The rear body of a driverless forklift needs a cover over counterweights, pump and fuses that one person can draw off to the rear, undoing only screws reached from outside, while the side panels stay on. Measured back from the load axle and up from the floor, it starts at 808 mm and stands on a skirt that ends at 293 mm height; M6 threads wait in two skirt tabs, with outer faces at 1,126 mm back, 377 mm high and 170 mm either side of centre, and at 830 mm back and 800 mm high on each flank, where only the space from 429 to 433 mm off centre is free. Inside, weights reach 1,114 mm back up to 301 mm height, 1,085 mm up to 605 and 1,028 mm up to 910, and a pump motor of 58 mm radius stands 873 mm back, 290 mm to the right and 1,008 mm high; it sees −25 °C and condensation, and 200 are needed a year.

A large light shell at 200 a year suits vacuum forming over one simple male tool. I use ABS, with a wall of 3.5 mm after forming. With the underside that is trimmed away, the tool has about 1.4 m² to cover from an opening of about 0.7 m², so the sheet thins to about half and must start at about 7 mm. The first formings must be measured: the wall must stay under 4 mm at the flank screws, and the rear sleeves must be as long as the wall is thick there. It does not rust, and one person can handle it. How it takes knocks at −25 °C must be tested.

The shell is open to the front and below, so it draws straight back off the truck. Its flanks lean by 3° to release from the tool, and 3.5 mm of wall fits the 4 mm slot beside the panels. Large rounded rear corners help the sheet stretch evenly.

The back stands upright to about 450 mm height, with its inner face on the skirt tabs, and then leans forward, still clear of the weights. The top still clears the pump motor. A shallow recess runs down the back, and a scoop lies between two shoulders at the top.

There are four screw holes, all 9 mm wide. The two at the rear take steel sleeves, so tightening does not crush the plastic. The width is for the cold. From 20 to −25 °C ABS shrinks about 3 mm per metre more than the steel behind it, which is 1.6 mm over the 516 mm between a rear and a flank screw, seen from the side; the holes and sleeves give 2.2 mm. Holes of 8.5 mm at the rear and 6.6 mm in the flanks would give only about 0.75 mm. The sleeves' 13 mm flanges, and the 14 mm rubber washers between flanks and panels, still cover the wider holes.

The model, in build123d:

```python
"""Rear cover. It draws off to the rear for the fuses; its four screws are reached from outside, with the side panels in place.

x runs to the rear, y to the right and z up. The origin is on the centre line, 808 behind the load axle and 295 above the floor, 2 above the skirt.
COVER_ROWS, COVER_SEAM and the screws' places are measured from the load axle and the floor.
"""

import functools
import math
from build123d import *

CLEAR = {3: 3.4, 4: 4.5, 5: 5.5, 6: 6.6, 8: 9, 10: 11, 12: 13.5, 16: 17.5, 20: 22}
SKIRT_REAR = 1126
COVER_HALF, COVER_WALL, COVER_DRAFT = 430, 3.5, 3
COVER_FOOT = 295
COVER_SEAM = 808
COVER_SCREW_Y, COVER_SCREW_Z, COVER_REAR, SLEEVE_HOLE = 170, 377, SKIRT_REAR + COVER_WALL, 9
FLANK_SCREW, FLANK_HOLE = (830, 800), 9  # all four holes are wide, as ABS shrinks more than steel in the cold
COVER_ROWS = [
    (740, 250, COVER_REAR, 250, 232, 220, 0, 165, 35),
    (740, 340, COVER_REAR, 340, 232, 220, 0, 165, 35),
    (740, 420, COVER_REAR, 420, 232, 220, 0, 165, 35),
    (739, 465, 1128, 470, 231, 220, 0, 165, 35),
    (738, 495, 1125, 505, 229, 220, 15, 165, 35),
    (734, 630, 1096, 680, 206, 213, 12, 160, 40),
    (726, 780, 1050, 870, 172, 193, 3, 150, 70),
    (717, 860, 1012, 990, 148, 163, 0, 130, 120),
    (708, 890, 968, 1060, 108, 128, 16, 130, 140),
    (697, 905, 900, 1090, 62, 88, 36, 130, 140),
    (670, 912, 770, 1099, 34, 58, 38, 130, 140),
    (610, 910, 650, 1084, 28, 43, 24, 130, 140),
    (510, 900, 520, 1057, 24, 33, 8, 130, 140),
    (420, 890, 420, 1032, 22, 28, 0, 130, 140),
    (380, 886, 380, 1010, 22, 28, 0, 130, 140),
    (354, 884, 354, 980, 22, 28, 0, 130, 140),
    (330, 882, 330, 950, 22, 28, 0, 130, 140)]
CUT, SIDES = Mode.SUBTRACT, (-1, 1)
UP = (0, 0, 1)
REAR = (1, 0, 0)
LEFT = (0, -1, 0)
RIGHT = (0, 1, 0)


def plan(z=0, x=0, y=0):
    """A sketch plane for (x, y) at height z; the point (x, y) is the piece's origin."""
    return Plane(origin=(-x, -y, z))


def side(y=0, x=0, z=0):
    """A sketch plane for (x, z) at y, facing -y; the point (x, z) is the piece's origin."""
    return Plane(origin=(-x, y, -z), x_dir=REAR, z_dir=LEFT)


def front(x=0, z=0):
    """A sketch plane for (y, z) at x, facing +x; height z is the piece's origin."""
    return Plane(origin=(x, 0, -z), x_dir=RIGHT, z_dir=REAR)


def outline(plane, corners):
    """A sketch through corners (u, v) or (u, v, radius)."""
    with BuildSketch(plane) as sketch:
        Polygon(*[c[:2] for c in corners], align=None)
        for u, v, *radius in corners:
            if radius and radius[0]:
                fillet(sketch.vertices().sort_by_distance((u, v, 0))[0], radius[0])
    return sketch.sketch


def oblong(u0, u1, v0, v1, r=0):
    return [(u0, v0, r), (u1, v0, r), (u1, v1, r), (u0, v1, r)]


def circle_of(pcd, count, start=0, centre=(0, 0)):
    turns = [math.radians(start + 360 * k / count) for k in range(count)]
    return [(centre[0] + pcd / 2 * math.cos(t), centre[1] + pcd / 2 * math.sin(t)) for t in turns]


def pad(plane, corners, thick, mode=Mode.ADD):
    extrude(outline(plane, corners), amount=thick, dir=plane.z_dir, mode=mode)


def block(x0, x1, y0, y1, z0, z1, r=0, mode=Mode.ADD):
    pad(plan(z0), oblong(x0, x1, y0, y1, r), z1 - z0, mode)


def bosses(plane, spots, d, length, mode=Mode.ADD):
    with BuildSketch(plane) as sketch:
        with Locations(*spots):
            Circle(d / 2)
    extrude(sketch.sketch, amount=length, dir=plane.z_dir, mode=mode)


def holes(plane, spots, d, length):
    bosses(plane, spots, d, length, CUT)


def turned(profile, origin=(0, 0, 0), way=UP, mode=Mode.ADD):
    """Revolves a profile of (radius, height) about the axis from origin along way."""
    frame = Plane(origin=origin, z_dir=way)
    section = Plane(origin=origin, x_dir=frame.x_dir, z_dir=-frame.y_dir)
    revolve(outline(section, profile), Axis(origin, way), mode=mode)


def row_at(s):
    """The cover's row at s, on curves that pass through COVER_ROWS and never overshoot them."""
    rows = COVER_ROWS
    steps = [math.dist(a[2:4], b[2:4]) for a, b in zip(rows, rows[1:])]
    rates = [[(v - u) / h for u, v in zip(a, b)] for a, b, h in zip(rows, rows[1:], steps)]
    slopes = [rates[0], *([2 * p * q / (p + q) if p * q > 0 else 0 for p, q in zip(a, b)] for a, b in zip(rates, rates[1:])), rates[-1]]
    k = max(0, min(int(s), len(steps) - 1))
    t, h = s - k, steps[k]
    return [(1 + 2 * t) * (1 - t) ** 2 * a + t * (1 - t) ** 2 * h * p + t * t * (3 - 2 * t) * b + t * t * (t - 1) * h * q
            for a, b, p, q in zip(rows[k], rows[k + 1], slopes[k], slopes[k + 1])]


def skin_point(row, t):
    """A point of a row: t runs from the middle (0) over floor, flank (1 to 2), shoulder and corner (3 to 4) to the root (5)."""
    rx, rz, cx, cz, deep, wide, hollow, floor, flank = row
    high, lean = math.dist((rx, rz), (cx, cz)), math.tan(math.radians(COVER_DRAFT))
    if t <= 3:
        k, marks = min(int(t), 2), (0, floor, floor + flank, COVER_HALF - wide)
        y = marks[k] + (marks[k + 1] - marks[k]) * (t - k)
        drop = hollow * (1 + math.cos(math.pi * min(max(t - 1, 0), 1))) / 2
    elif t <= 4:
        drop = deep * (1 - math.cos((t - 3) * math.pi / 2))
        y = COVER_HALF - (wide - deep * lean) * (1 - math.sin((t - 3) * math.pi / 2)) - (deep - drop) * lean
    else:
        drop = deep + (high - deep) * (t - 4)
        y = COVER_HALF + (drop - deep) * lean
    return Vector(cx + (rx - cx) * drop / high, y, cz + (rz - cz) * drop / high)


@functools.cache
def skin(wall):
    """The solid within the outer face of this cover and of the hood ahead of it, lofted through COVER_ROWS; with wall, the room inside them."""
    sections = []
    for k in range(3 * len(COVER_ROWS) - 2):
        before, row, after = (row_at(k / 3 + step) for step in (-0.01, 0, 0.01))
        square = Vector(row[2] - row[0], 0, row[3] - row[1]).cross(Vector(RIGHT)).normalized()

        def sunk(t):
            out = (skin_point(row, t + 0.001) - skin_point(row, t - 0.001)).cross(skin_point(after, t) - skin_point(before, t)).normalized()
            flat = out - square * out.dot(square)
            return skin_point(row, t) - flat * (wall / flat.dot(flat))

        right = [[sunk(t + j / n) for j in range(n + 1)] for t, n in ((1, 6), (2, 1), (3, 8), (4, 1))]
        left = [[Vector(p.X, -p.Y, p.Z) for p in run[::-1]] for run in right[::-1]]
        runs = [*left, [left[-1][-1], right[0][0]], *right, [right[-1][-1], left[0][0]]]
        sections.append(Wire([Edge.make_spline(run, parameters=list(range(len(run)))) for run in runs]))
    return Solid.make_loft(sections)


def hexagon(flats, z0, z1, mode=Mode.ADD):
    pad(plan(z0), circle_of(flats / math.cos(math.radians(30)), 6), z1 - z0, mode)


def shank(d, length):
    return [(0, -length), (d / 2 - 0.6, -length), (d / 2, 0.6 - length)]


@functools.cache
def make_sunk_screw(d, length):
    with BuildPart() as part:  # ISO 10642
        turned([*shank(d, length), (d / 2, -0.62 * d), (1.12 * d, 0), (0, 0)])
        hexagon({5: 3, 12: 8}[d], -0.44 * d, 0, CUT)
    return part.part


sunk = make_sunk_screw

with BuildPart() as part:
    with Locations((-COVER_SEAM, 0, -COVER_FOOT)):
        add(skin(0))
    block(0, 400, -500, 500, 0, 900, mode=Mode.INTERSECT)
    with Locations((-COVER_SEAM, 0, -COVER_FOOT)):
        add(skin(COVER_WALL), mode=CUT)
    holes(front(300, COVER_FOOT), [(s * COVER_SCREW_Y, COVER_SCREW_Z) for s in SIDES], SLEEVE_HOLE, 30)
    holes(side(450, COVER_SEAM, COVER_FOOT), [FLANK_SCREW], FLANK_HOLE, 900)

result = part.part
```
